- Hinge pin for the right arm of a robot's floating intake; a motor's leads must also get out through it.
- Datum: inner face of the tower that holds the pin; inward is positive.
- Tower: plastic, 17 thick, bore 13.95. A number plate closes the bore's outer end in a recess 1.5 deep.
- Arm: plastic, 5 thick, from 30 to 35, bore 13.95. It swings 5 degrees, may float about 1 mm each way and must not come off.
- Leads: they come from beyond the arm and leave between arm and tower. Their largest plug is 10.8 over corners and stays on.
- Load: 475 N across the pin at the arm when the roller meets a wall.
- Quantity: 1 a year.

The plug sets the bore and the two neighbours set the outside, so little wall remains. An 11.5 bore passes the plug and leaves 1.25 mm in the 14 mm spigot. That rules out plastic; I turn the pin from aluminium 6061.

The spigot is 15 long and pressed in, ending just short of the number plate's recess. A 17 mm shoulder runs to 29, then a 13.8 journal carries the arm with 0.15 play. A circlip groove starts at 36, so the arm floats 1 mm each way and stays on.

The number plate blocks the outer end, so the leads turn out through a slot, 22 x 11, in one side of the thick part. Left sharp, the slot's edges and the bore's inner mouth would chafe the leads as the arm swings, so both are rounded to 0.5 mm. The 1.15 mm wall at the mouth, with its 0.3 outer chamfer, has room for that and keeps a flat of 0.35.

At the spigot's root the wall hit gives 475 × 32.5 / 147 = 105 MPa. The slotted section, nearer the load, sees less. The alloy yields near 275.

The model, in FreeCAD:

```python
"""Pivot."""

import FreeCAD as App
import Part
from FreeCAD import Vector

BORE = 14
CHANNEL = 48
RAIL_X = 144
RAIL_IN = RAIL_X - CHANNEL / 2
ARM_T = 5
TOWER_IN = 150
PIVOT_D, PIVOT_BORE, PIVOT_SPIGOT, PIVOT_JOURNAL, PIVOT_PLAY, PIVOT_LEAD = 17, 11.5, 15, 10, 1, 0.3
PIVOT_WINDOW = (22, 11)
PIVOT_WINDOW_Z = 14
PIVOT_ROUND = 0.5  # on the edges where the leads bend and rub
CIRCLIP_GROOVE, CIRCLIP_SLOT = 13.4, 1.1  # for the DIN 471 14 x 1 ring that keeps the right arm on the pivot
X = Vector(1, 0, 0)
Z = Vector(0, 0, 1)

PIVOT_SHOULDER = TOWER_IN - RAIL_IN - PIVOT_PLAY
PIVOT_STEPS = [(BORE, -PIVOT_SPIGOT, 0), (PIVOT_D, 0, PIVOT_SHOULDER), (BORE - 0.2, PIVOT_SHOULDER, PIVOT_SHOULDER + PIVOT_JOURNAL)]  # diameter, from, to
PIVOT_GROOVE = PIVOT_SHOULDER + ARM_T + 2 * PIVOT_PLAY


def make_pivot():
    """A hollow pin, pressed into the right tower; the arm turns between its shoulder and a circlip, and the motor's wires run through it."""
    bottom, top = PIVOT_STEPS[0][1], PIVOT_STEPS[-1][2]
    steps = [Part.makeCylinder(d / 2, end - start, Vector(0, 0, start)) for d, start, end in PIVOT_STEPS]
    pivot = steps[0].multiFuse(steps[1:]).removeSplitter().Solids[0]
    rims = [e for e in pivot.Edges if e.CenterOfMass.z < bottom + 0.001 or e.CenterOfMass.z > top - 0.001]
    pivot = pivot.makeChamfer(PIVOT_LEAD, rims)

    groove = Part.makeCylinder(PIVOT_D / 2, CIRCLIP_SLOT, Vector(0, 0, PIVOT_GROOVE))
    groove = groove.cut(Part.makeCylinder(CIRCLIP_GROOVE / 2, CIRCLIP_SLOT, Vector(0, 0, PIVOT_GROOVE)))
    pivot = pivot.cut(groove)
    pivot = pivot.cut(Part.makeCylinder(PIVOT_BORE / 2, top - bottom + 2, Vector(0, 0, bottom - 1)))
    pivot = pivot.rotated(Vector(0, 0, 0), Z, 180)  # turns its seam away from the window

    length, width = PIVOT_WINDOW
    r = width / 2
    low = PIVOT_WINDOW_Z - length / 2 + r
    high = PIVOT_WINDOW_Z + length / 2 - r
    window = Part.Wire([
        Part.LineSegment(Vector(0, r, low), Vector(0, r, high)).toShape(),
        Part.Arc(Vector(0, r, high), Vector(0, 0, high + r), Vector(0, -r, high)).toShape(),
        Part.LineSegment(Vector(0, -r, high), Vector(0, -r, low)).toShape(),
        Part.Arc(Vector(0, -r, low), Vector(0, 0, low - r), Vector(0, r, low)).toShape(),
    ])
    pivot = pivot.cut(Part.Face(window).extrude(X * PIVOT_D)).Solids[0]

    mouth = min([e for e in pivot.Edges if e.CenterOfMass.z > top - 0.001], key=lambda e: e.Length)
    sides = [
        e for e in pivot.Edges
        if abs(abs(e.CenterOfMass.y) - r) < 0.001 and abs(e.CenterOfMass.z - PIVOT_WINDOW_Z) < 0.001
    ]
    return pivot.makeFillet(PIVOT_ROUND, [mouth, *sides])  # from the window's sides it runs on round both ends


result = make_pivot()
Part.show(result)
```
